- Carries one loose idler gear on the inside of a toy gearbox's plastic cover.
- Datum: the cover's inner face. Its bore for the stud is 1.485 mm, with a wider mouth over the first 0.35 mm, and the plastic is 2.35 mm thick.
- Idler: 1.9 mm long, bore 1.62 mm, running 0.15 mm off the cover.
- A large wheel turns 2.65 mm from the cover, right across the idler's end, so nothing there can hold the idler on.
- Each of the idler's two meshes brings up to 1.9 N.
- The cover is handled with the idler already on it.
- 300,000 a year.

Because a wheel turns right across the idler's end, the stud itself must keep the idler on. That calls for a head, which can't be moulded on a post of the cover, since the gear has to go on over its end. Heading makes it from steel wire in one quick stroke, with hardly any waste.

The shank is 1.5 mm across, which leaves the idler 0.12 mm of running play, and 4.4 mm long under the head. Some 1.9 mm of it sits in the narrow part of the cover's bore, where a knurl grips the plastic.

The head is 2.3 mm across and only 0.3 mm high. Idler, play and head together take 2.45 mm and clear the wheel by 0.2 mm.

If both meshes push the same way, about 4 N acts 1.45 mm from the grip. That bends the shank with 5.8 N mm / 0.33 mm³ = 18 MPa, which is little for steel. The tip is chamfered to start in the bore.

CAD program (build123d, mm):

```python
"""Idler stud, with z = 0 under its head and the shank pointing down; the cover's inner face is at z = -2.15.

The knurl, from z = -4.1 to -2.5, is drawn plain.
"""

from build123d import *

PIN_D = 1.2
PIN_LONG = 8
PIN_HEAD_D = 2
PIN_HEAD_HIGH = 0.5
POST_D = 1.5
STUD_X = 12.7
STUD_HEAD_D = 2.3
STUD_HEAD_HIGH = 0.3
BEARING_X = 17.1


def outline(points):
    """A face through (u, v) or (u, v, corner radius)."""
    with BuildSketch() as face:
        with BuildLine():
            Polyline(*[p[:2] for p in points], close=True)
        make_face()
        for u, v, radius in [p for p in points if len(p) > 2]:
            fillet(face.vertices().sort_by_distance((u, v, 0))[0], radius)
    return face.sketch


def pin_profile(d=PIN_D, long=PIN_LONG, head_d=PIN_HEAD_D, head_high=PIN_HEAD_HIGH):
    return [(0, -long), (d / 2 - 0.15, -long), (d / 2, -long + 0.3), (d / 2, 0), (head_d / 2, 0), (head_d / 2, head_high - 0.15), (head_d / 2 - 0.2, head_high), (0, head_high)]


def stud_profile():
    return pin_profile(POST_D, BEARING_X - STUD_X, STUD_HEAD_D, STUD_HEAD_HIGH)


profile = stud_profile()

with BuildPart() as part:
    with BuildSketch(Plane.XZ):
        add(outline(profile))
    revolve(axis=Axis.Z)

result = part.part
```
